Inside a pneumatic gripper, this rod links two pistons and pushes one jaw. The stops at the two ends of its bore are 137 mm apart; each piston with its bumper takes up 11 mm beyond the rod's end, and the stroke must be 37.5 mm. The pistons screw on by M4 studs 7 mm long. Between them the bore is 11.6 mm wide, and 11 mm over its middle 29 mm. At mid-length the jaw's drive lug, 5 mm along the rod, comes in from the side to 2.73 mm from the axis, and must be pushed both ways with up to 78 N. The rod may turn freely in service and in assembly. A brittle ring magnet, 11 x 6 x 3 mm, belongs next to one piston to work a position switch. The space is vented and greased. 600 are made each year.

Length follows from the stops: 137 - 2 x 11 - 37.5 = 77.5 mm. Because the rod may turn, the lug gets a groove all the way round instead of a flat or a cross hole, and nobody has to line it up. That also makes the whole part a turning job.

The groove is 5.1 wide in a collar of 10 mm, which passes the 11 mm bore. Its neck is 5 mm, 0.23 mm clear of the lug's tip. The lug pushes about 3.9 mm off the axis, so the neck sees at most 78 x 3.9/12.3 = 25 MPa in bending, well within 303 stainless.

Elsewhere the rod is 8 mm. One end steps down to 5.9 over 3.1 mm: the magnet sits there with 0.1 mm play, and the piston clamps on the steel, not on the magnet. Both ends are tapped M4, 8.4 deep, longer than the studs.

The model, in CadQuery:

```python
"""Piston rod."""

import cadquery as cq

LEAD = 0.3  # lead-in chamfers
PITCH = {2: 0.4, 3: 0.5, 4: 0.7, 5: 0.8, 6: 1.0}
TAP_ROOM = 2  # pitches of drilled hole under a thread
GASKET_GAP = 0.5
BODY_L = 141
STROKE = 37.5
SPIGOT_H = 2.5
PISTON_L = 10
BUMPER_H = 3
BUMPER_SEAT = 2
ROD_D, ROD_THREAD = 8, 8.4
ROD_L = BODY_L + 2 * (GASKET_GAP - SPIGOT_H - PISTON_L - BUMPER_H + BUMPER_SEAT) - STROKE
MAGNET_SEAT_D, MAGNET_SEAT_L = 5.9, 3.1
COLLAR_D, COLLAR_L, NECK_D, LUG_PLAY = 10, 12, 5, 0.1  # the jaw's drive lug stands in this groove, however the rod is turned
LUG = 5

rod = (
    cq.Workplane("XY", origin=(0, 0, -ROD_L / 2))
    .circle(ROD_D / 2)
    .extrude(ROD_L - MAGNET_SEAT_L)
    .faces(">Z")
    .workplane()
    .circle(MAGNET_SEAT_D / 2)
    .extrude(MAGNET_SEAT_L)
    .faces("<Z or >Z")
    .edges()
    .chamfer(LEAD)
)

for end in (">Z", "<Z"):
    rod = (
        rod.faces(end)
        .workplane()
        .cboreHole(4 - PITCH[4], 4, ROD_THREAD, depth=ROD_THREAD + TAP_ROOM * PITCH[4])
    )

collar = cq.Workplane("XY").cylinder(COLLAR_L, COLLAR_D / 2).edges("%CIRCLE").chamfer(LEAD)
groove = (
    cq.Workplane("XY")
    .circle((COLLAR_D + 1) / 2)
    .circle(NECK_D / 2)
    .extrude((LUG + LUG_PLAY) / 2, both=True)
)

result = rod.union(collar).cut(groove)
```
